Two equal plates, one on each side, link the top of a ceiling fan's rod to a rubber roller that hangs in a hook, and together they hold a proof load of 250 N. Each takes an M8 bolt through the rod and another through the roller, 55 mm apart. Midway between the bolts the front plate also carries a terminal strip, on two 2.2 mm tapping screws set 8 mm apart along the plate, and the rear plate a cable clip on one 3.5 mm tapping screw; 200,000 plates are used a year, in dry rooms.

Each plate carries 125 N in plain tension, so a flat stamping is enough: mild steel, 1.5 mm thick, zinc plated, pierced and blanked without a bend.

The outline is a 24 mm wide strip with full round ends about the bolts. The 8.2 mm holes leave 7.9 mm of metal to the edge, and the net section there is 15.8 × 1.5 = 24 mm², which works at about 5 MPa. The thickness is set more by the tapping screws, which need metal to bite in, than by the load.

Every plate has all three pilot holes in the middle: two of 1.7 mm for the strip and one of 2.7 mm for the clip. One die then serves both sides, and the assembler cannot pick the wrong plate.

The model, in CadQuery:

```python
"""Shackle plate."""

import cadquery as cq

M4 = 4
M5 = 5
M8 = 8
CLEAR = {M4: 4.5, M5: 5.5, M8: 8.2}
UPPER_BOLT_Z = 315
BOLT_HOLE = CLEAR[M8]
STRIP_PITCH = 8
TAPPING_PILOT = 2.7
STRIP_PILOT = 1.7
GROMMET_Z = 370
SHACKLE_T = 1.5
SHACKLE_W = 24

plate = (
    cq.Workplane("XY")
    .slot2D(GROMMET_Z - UPPER_BOLT_Z + SHACKLE_W, SHACKLE_W)
    .extrude(SHACKLE_T)
    .faces(">Z")
    .workplane(origin=(0, 0, 0))
    .tag("top")
    .pushPoints([(-(GROMMET_Z - UPPER_BOLT_Z) / 2, 0), ((GROMMET_Z - UPPER_BOLT_Z) / 2, 0)])
    .hole(BOLT_HOLE)
    .workplaneFromTagged("top")
    .pushPoints([(-STRIP_PITCH / 2, 0), (STRIP_PITCH / 2, 0)])
    .hole(STRIP_PILOT)
    .workplaneFromTagged("top")
    .hole(TAPPING_PILOT)  # the front plate carries the supply strip, the back one the cable clip
)

result = plate
```
